This part joins a pusher propeller to the turning bell of an electric motor on a model aircraft. All lengths count aft from the bell's end face.

- Bell: 43 mm face, a spigot 17.96 across and 2.5 high, and four M3 threads on a 17.5 mm radius.
- Cowl: a 30 mm opening at 31 to 32, through which the part passes while turning.
- Propeller: its hub's front face lies at 53. Bore 10, with 14 mm of hub up to the nut's recess. Two holes for 3 mm drive pins lie 9.5 from the axis, and the pins stand out 5 mm.
- Retention: M8 washer 1.6 thick and lock nut 9.2 high.
- Load: 4.4 N m of peak torque and 50 N of thrust towards the motor.
- Speed: about 3,200 rpm, so it must run true.
- Quantity: 40 a year.

Everything that matters is round and must be concentric, so I turn it from 7075-T6 bar, which also gives a strong thread.

A 43 x 3 mm flange takes the four screws. The 18 mm bore centres on the spigot and runs on to 34 mm deep, which saves some 24 g. Outside, the barrel is 26 mm, so it clears the cowl by 2 mm and the screw heads fit beside it.

A 14 mm neck lies from 42 to 48. It is solid, and 4.4 N m shears it at only 8 MPa. The drive flange behind it is 5 mm thick and holds half of each pin. Each pin takes 4,400 / 19 = 232 N, so the nut's friction need not drive the propeller.

The seat is 9.95 mm across and 12.5 long, shorter than the hub's 14, so the nut clamps the hub. After a thread relief, the M8 stud ends at 79, 1.2 mm past the nut.

The part in build123d (millimetres):

```python
"""Propeller adapter. Bolted to the bell; a drive face with two pins, a 10 mm propeller seat and an M8 stud."""

import math
from build123d import *

M3_CLEAR = 3.4
ADAPTER_FLANGE_D, ADAPTER_FLANGE_T, ADAPTER_BOLT_R, ADAPTER_BORE, ADAPTER_BORE_DEPTH = 43, 3, 17.5, 18, 34
ADAPTER_D, ADAPTER_L, ADAPTER_NECK_D, ADAPTER_NECK_TO, DRIVE_FACE = 26, 42, 14, 48, 53
SEAT_D, SEAT_TO, STUD_D, STUD_TO, RELIEF_D, RELIEF_W = 9.95, 65.5, 8, 79, 6.2, 2.5
DRIVE_PIN_D, DRIVE_PIN_L, DRIVE_PIN_R = 3, 10, 9.5


def sin(degrees):
    return math.sin(math.radians(degrees))


def cos(degrees):
    return math.cos(math.radians(degrees))


def turned(profile):
    """A profile of (radius, height) revolved about Z."""
    with BuildPart() as part:
        with BuildSketch(Plane.XZ):
            Polygon(*profile, align=None)
        revolve(axis=Axis.Z)
    return part.part


UP = (Align.CENTER, Align.CENTER, Align.MIN)
DRIVE_PINS = [(0, side * DRIVE_PIN_R) for side in (1, -1)]
ADAPTER_BOLTS = [(ADAPTER_BOLT_R * cos(90 * k), ADAPTER_BOLT_R * sin(90 * k)) for k in range(4)]
ADAPTER_PROFILE = [(STUD_D / 2 - 1, STUD_TO), (STUD_D / 2, STUD_TO - 1), (STUD_D / 2, SEAT_TO + RELIEF_W), (RELIEF_D / 2, SEAT_TO + RELIEF_W),
                   (RELIEF_D / 2, SEAT_TO), (SEAT_D / 2 - 0.5, SEAT_TO), (SEAT_D / 2, SEAT_TO - 0.5), (SEAT_D / 2, DRIVE_FACE),
                   (ADAPTER_D / 2 - 0.3, DRIVE_FACE), (ADAPTER_D / 2, DRIVE_FACE - 0.3), (ADAPTER_D / 2, ADAPTER_NECK_TO),
                   (ADAPTER_NECK_D / 2, ADAPTER_NECK_TO), (ADAPTER_NECK_D / 2, ADAPTER_L), (ADAPTER_D / 2, ADAPTER_L),
                   (ADAPTER_D / 2, ADAPTER_FLANGE_T), (ADAPTER_FLANGE_D / 2, ADAPTER_FLANGE_T), (ADAPTER_FLANGE_D / 2, 0)]

with BuildPart() as adapter:
    add(turned([(0, STUD_TO), *ADAPTER_PROFILE, (ADAPTER_BORE / 2 + 0.3, 0), (ADAPTER_BORE / 2, 0.3),
                (ADAPTER_BORE / 2, ADAPTER_BORE_DEPTH), (0, ADAPTER_BORE_DEPTH)]))
    with Locations(*ADAPTER_BOLTS):
        Cylinder(M3_CLEAR / 2, 3 * ADAPTER_FLANGE_T, mode=Mode.SUBTRACT)
    with Locations(*[(x, y, ADAPTER_NECK_TO) for x, y in DRIVE_PINS]):
        Cylinder(DRIVE_PIN_D / 2, DRIVE_PIN_L, align=UP, mode=Mode.SUBTRACT)

result = adapter.part
```
